A lid is needed, 3,000 times a year, for the electronics tray of a servo drive that is hosed down; y runs back from its front edge, x from its centre line, and heights from the tray's rim. The tray's mouth runs from y 3.2 to 93, with a half width of 17.8 mm up to y 13, about 27 mm up to y 78 and 23.6 mm behind that, and M4 screws enter its rim at x ±24.5, y 6.4 and x ±30.3, y 86.3. Outside, the rim's half width is 30 mm at the front and 30.7 mm at y 78.5, and flares to 34.9 mm by y 83; behind it the housing rises up to 6.2 mm above the rim, from y 92.5 at the sides and from y 96.5 across the middle 44 mm. The lid carries three M12 x 1 ports at x 11.5, y 20, 45 and 70, an M16 x 1.5 plug at x -9.5, y 55, a 5 mm lamp window with a 3 mm stem at x -10, y 18.5, and a control board on M2.5 screws at x ±19.5, y 32.5 and x ±17, y 84.5, whose upper face lies 1.4 mm below the rim and 8.4 mm below the ports' seats.

The ports' contacts stand on the board, so the 8.4 mm between board and port seats puts the lid's top 7 mm above the rim. Within that height the lid is a shallow shell with a 2.8 mm roof, which suits pressure die casting in A380.

Bosses under the roof lengthen the port threads to 5.4 mm. Four posts carry the board, and their M2.5 holes stop 1.7 mm below the top, so water finds no way along the screws.

The joint is made for a 1.2 mm foam seal. Pads 0.8 mm high round the four M4 holes meet the rim metal to metal, so tightening cannot crush the foam further. A lip 1.4 mm thick enters the mouth by 0.8 mm with 0.3 mm of play a side, which locates the lid without letting it ride on the wall. The screw heads are sunk below the top.

The model, in CadQuery:

```python
"""Lid. The solid's y = 0 is its front edge, but its z = 0 is the motor's axis, 54 mm below the tray's rim.

Heights (_Z) run from that axis too; stations (_Y) run back from 32 mm in front of the lid.
"""

from math import radians, tan
import cadquery as cq

FRAME = 70
HALF = FRAME / 2
STOCK = 1  # machined off the housing's rear face; block_half counts the draft from the face as cast
PITCH = {2.5: 0.45, 3: 0.5, 4: 0.7}
CLEARANCE = {2.5: 2.7, 3: 3.4, 4: 4.5, 5: 5.5}
BODY_DRAFT = 0.5
DRIVE_END_Y = 131
TRAY_Y = 32
TRAY_HALF = 30
TRAY_CORNER = 6
TRAY_TOP_Z = 54
FLARE_Y = 110.5
EAR_Y = 115
RIM_SIDE_Y, RIM_Y, RIM_HALF = 124.5, 128.5, 22
WALL = 3.2
POCKET_END_Y, SCREW_LAND = 125, 6.7
BOARD_THREAD = 5.8
GASKET_GAP = 0.8
LID_Z, LID_TOP_Z, LID_FLAT, LID_EDGE_Z, LID_SEAT_Z, LID_DRAFT, LID_EDGE = TRAY_TOP_Z + GASKET_GAP, 61, 23.5, 59.7, 57.5, 2, 0.6
LID_PLAY, LID_LIP, LID_LIP_DEEP, LID_CEILING_Z, LID_PAD_D = 0.3, 1.4, 1.6, 58.2, 6.6
LID_FRONT_SCREW, LID_REAR_SCREW, SEAT_R = (24.5, 38.4), (30.3, 118.3), 4.5
PORT_X, PORT_PITCH, PORT_Y = 11.5, 25, 77
PORT_D = 12
PORT_BOSS_Z = 55.6
SERVICE_AT = (-9.5, 87)
SERVICE_D = 16
LAMP_AT = (-10, 50.5)
LAMP_D = 5
LAMP_SEAT = 1
LAMP_STEM_D = 3
BOARD = 1.6
CONTROL_Z = 51
CONTROL_SCREWS = [(s * x, y) for x, y in ((19.5, 64.5), (17, 116.5)) for s in (-1, 1)]
LID_SCREWS = [(s * x, y) for x, y in (LID_FRONT_SCREW, LID_REAR_SCREW) for s in (-1, 1)]
PORTS = [(PORT_X, PORT_Y + k * PORT_PITCH) for k in (-1, 0, 1)]


def slope(degrees):
    return tan(radians(degrees))


def level(z, zero):
    """The level plane at a height, with x across and y as the station."""
    return cq.Workplane("XY", origin=(0, -zero, z))


def beneath(z, zero):
    """The same plane facing down; its x runs the other way."""
    return cq.Workplane(cq.Plane(origin=(0, -zero, z), xDir=(-1, 0, 0), normal=(0, 0, -1)))


def flipped(places):
    return [(-x, y) for x, y in places]


def both(half):
    """A whole outline from its right half."""
    return half + [(-x, *rest) for x, *rest in reversed(half)]


def outline(plane, corners, grow=0):
    """A sketch through corners (x, y) or (x, y, radius), grown all round."""
    wire = cq.Wire.makePolygon([cq.Vector(c[0], c[1], 0) for c in corners], close=True)
    if grow:
        wire = wire.offset2D(grow, "intersection")[0]
    sketch = cq.Sketch().face(wire)
    for x, y, *radius in corners:
        if radius:
            corner = cq.selectors.NearestToPointSelector((x, y, 0))
            sketch = sketch.vertices(corner).fillet(radius[0] + grow).reset()
    return plane.placeSketch(sketch)


def discs(plane, places, diameter):
    return plane.pushPoints(places).circle(diameter / 2)


def tap_drill_depth(size, deep):
    return deep + 2 * PITCH[size]


def block_half(station):
    return HALF - (DRIVE_END_Y + STOCK - station) * slope(BODY_DRAFT)


def tray_half(station):
    return TRAY_HALF + (station - TRAY_Y) * slope(BODY_DRAFT)


def tray_pocket(inset=0):
    """The tray's opening in plan, which keeps clear of the lid's screws; inset moves it inward all round."""
    wall, land = WALL + inset, SCREW_LAND + inset
    (front_x, front_y), (rear_x, rear_y) = LID_FRONT_SCREW, LID_REAR_SCREW
    lobe_y, waist_y = front_y + land, rear_y - SCREW_LAND - 0.4 * inset
    return both([(front_x - land, TRAY_Y + wall, 3 - inset), (front_x - land, lobe_y, 5 + inset), (tray_half(lobe_y) - wall, lobe_y, 3 - inset),
                 (tray_half(waist_y) - wall, waist_y - 3, 4 - inset), (rear_x - land, waist_y + 1, 4 + inset),
                 (rear_x - land, POCKET_END_Y - inset, 5 - inset)])


def lid_casting():
    zero, side_y, rear_y = TRAY_Y, RIM_SIDE_Y - LID_PLAY, RIM_Y - LID_PLAY
    plan = both([(TRAY_HALF, TRAY_Y, TRAY_CORNER), (tray_half(FLARE_Y), FLARE_Y, 3), (block_half(EAR_Y), EAR_Y, 2), (block_half(side_y), side_y, 1),
                 (RIM_HALF + rear_y - side_y, side_y, 2.3), (RIM_HALF, rear_y, 1.7)])
    (front_x, front_y), (rear_x, rear_y) = LID_FRONT_SCREW, LID_REAR_SCREW
    seats = [[(front_x - SEAT_R, zero - 5), (front_x - SEAT_R, front_y + SEAT_R, SEAT_R), (HALF + 5, front_y + SEAT_R), (HALF + 5, zero - 5)],
             [(HALF + 5, rear_y - 19), (rear_x - SEAT_R, rear_y - 3.5, SEAT_R), (rear_x - SEAT_R, rear_y + 12), (HALF + 5, rear_y + 12)]]
    casting = outline(level(LID_Z, zero), plan).extrude(LID_TOP_Z - LID_Z, taper=LID_DRAFT)
    fall = (LID_TOP_Z - LID_EDGE_Z) / (TRAY_HALF - LID_FLAT)
    for way in (-1, 1):
        casting = casting.cut(
            cq.Workplane("XZ")
            .polyline([(way * LID_FLAT, LID_TOP_Z), (way * (LID_FLAT + 20), LID_TOP_Z - 20 * fall),
                       (way * (LID_FLAT + 20), LID_TOP_Z + 5), (way * LID_FLAT, LID_TOP_Z + 5)])
            .close()
            .extrude(150, both=True)
        )
    casting = casting.edges("|Y").edges(">Z").fillet(8)
    casting = (
        casting.edges()
        .filter(lambda edge: edge.BoundingBox().zmin > LID_SEAT_Z)
        .filter(lambda edge: edge.Length() < 60 or abs(edge.Center().x) > TRAY_HALF - 3)
        .fillet(LID_EDGE)
    )
    for way in (-1, 1):
        for seat in seats:
            corners = [(way * x, *rest) for x, *rest in seat]
            casting = casting.cut(outline(beneath(LID_TOP_Z, zero), corners, 0.4).extrude(LID_TOP_Z - LID_SEAT_Z, taper=8))
    # lip, screw pads, hollow and bosses
    casting = casting.union(outline(level(LID_Z, zero), tray_pocket(LID_PLAY)).extrude(-LID_LIP_DEEP))
    casting = casting.union(discs(level(LID_Z, zero), LID_SCREWS, LID_PAD_D).extrude(-GASKET_GAP))
    casting = casting.cut(
        outline(level(LID_Z - LID_LIP_DEEP, zero), tray_pocket(LID_PLAY + LID_LIP))
        .extrude(LID_CEILING_Z - LID_Z + LID_LIP_DEEP, taper=4)
    )
    ceiling = beneath(LID_CEILING_Z, zero)
    casting = casting.union(discs(ceiling, flipped(PORTS), PORT_D + 5).extrude(LID_CEILING_Z - PORT_BOSS_Z, taper=6, combine=False))
    casting = casting.union(discs(ceiling, flipped([SERVICE_AT]), SERVICE_D + 5).extrude(LID_CEILING_Z - PORT_BOSS_Z, taper=6, combine=False))
    casting = casting.union(discs(ceiling, flipped(CONTROL_SCREWS), 6.2).extrude(LID_CEILING_Z - CONTROL_Z - BOARD, taper=4, combine=False))
    return casting


zero = TRAY_Y
lid = lid_casting()
top = level(LID_TOP_Z, zero)
for places, diameter in ((PORTS, PORT_D), ([SERVICE_AT], SERVICE_D), (LID_SCREWS, CLEARANCE[4]), ([LAMP_AT], LAMP_STEM_D)):
    lid = lid.cut(discs(top, places, diameter).extrude(TRAY_TOP_Z - LID_TOP_Z, combine=False))
lid = lid.cut(discs(top, [LAMP_AT], LAMP_D).extrude(-LAMP_SEAT, combine=False))

# blind threads with their tap drills, up into the control board's bosses
board_top = level(CONTROL_Z + BOARD, zero)
lid = lid.cut(discs(board_top, CONTROL_SCREWS, 2.5).extrude(BOARD_THREAD, combine=False))
lid = lid.cut(discs(board_top, CONTROL_SCREWS, 2.5 - PITCH[2.5]).extrude(tap_drill_depth(2.5, BOARD_THREAD), combine=False))

result = lid
```
